- Holds up a warning light and a stop button on a moving trolley, 20 a year.
- Datum: the centre of its lower end, on a foot plate 132 mm square; z up, y forwards.
- Top: a head plate, 88 × 132 mm, is welded on at z = 575. It reaches forwards over the front face and carries the light.
- Front face: the stop button's box, 40 wide and 100 high, with its middle at z = 459. Two M4 screws stand 80 mm apart, one above the other, and its lead comes in at the middle.
- The light's lead leaves the front face at z = 539. Both leads come up from below, out of reach.
- A turning deck's corner passes 70 mm from the post's axis.
- Somebody may lean on the light's top, at z = 666, with 300 N.

Leads that must be out of reach call for a hollow post, and a flat-fronted box calls for a square one. I take 50 × 50 × 4 tube in S235, sawn to 575 mm and welded to both plates.

Leaning on the light puts 300 × 0.666 = 200 N m on the foot: 21 MPa in the tube, and about 0.5 mm of bending at its top. That matters more than the stress, because the deck passes close by. The nearest corner of the tube stays over 30 mm clear of it.

Two 14 mm holes in the front face take grommets, one behind the stop button and one at z = 539, where the light's lead comes out under the head plate. Two M4 threads at z = 419 and 499 hold the button's box. Four millimetres of wall gives them more than five turns, so no nuts are needed inside the tube.

The part in FreeCAD (millimetres):

```python
"""Beacon post."""

import FreeCAD as App
import Part
from FreeCAD import Vector

WHEEL_FLANGE_D = 166
AXLE_Z = WHEEL_FLANGE_D / 2
PILLOW_H = 54
PAD_T = 16
TUBE_R = 7.5
TUBE_H, TUBE_WALL = 140, 4
FRAME_BOTTOM = AXLE_Z + PILLOW_H + PAD_T
FRAME_TOP = FRAME_BOTTOM + TUBE_H
BEACON_FOOT_T = 8
POST_W, POST_H = 50, 575
POST_PAD_T = 10
POST_BOTTOM = FRAME_TOP + POST_PAD_T + BEACON_FOOT_T
BEACON_LEAD_Z = 850
STOP_BOX_SCREWS = 80
STOP_Z = 770
LEAD_GROMMET = (14, 8, TUBE_WALL)
NORTH = Vector(0, 1, 0)


def drill(piece, holes):
    """Cuts the holes."""
    return piece.cut([Part.makeCylinder(d / 2, depth, place, -NORTH) for place, d, depth in holes])


def rounded_bar(width, height, length, r):
    bar = Part.makeBox(width, height, length, Vector(-width / 2, -height / 2, 0))
    corners = [e for e in bar.Edges if e.BoundBox.ZLength > length / 2]
    return bar.makeFillet(r, corners)


def tube(width, height, length, wall=TUBE_WALL, r=TUBE_R):
    outside = rounded_bar(width, height, length, r)
    return outside.cut(rounded_bar(width - 2 * wall, height - 2 * wall, length, r - wall))


POST_FACE = POST_W / 2
STOP_BUTTON = Vector(0, POST_FACE, STOP_Z - POST_BOTTOM)
STOP_SCREWS = [STOP_BUTTON + Vector(0, 0, side * STOP_BOX_SCREWS / 2) for side in (-1, 1)]
LEAD_GROMMETS = [Vector(0, POST_FACE, BEACON_LEAD_Z - POST_BOTTOM), STOP_BUTTON]
POST_HOLES = [
    *((place, LEAD_GROMMET[0], TUBE_WALL) for place in LEAD_GROMMETS),
    *((place, 4, TUBE_WALL) for place in STOP_SCREWS)]

post = drill(tube(POST_W, POST_W, POST_H), POST_HOLES)

result = post
Part.show(result)
```
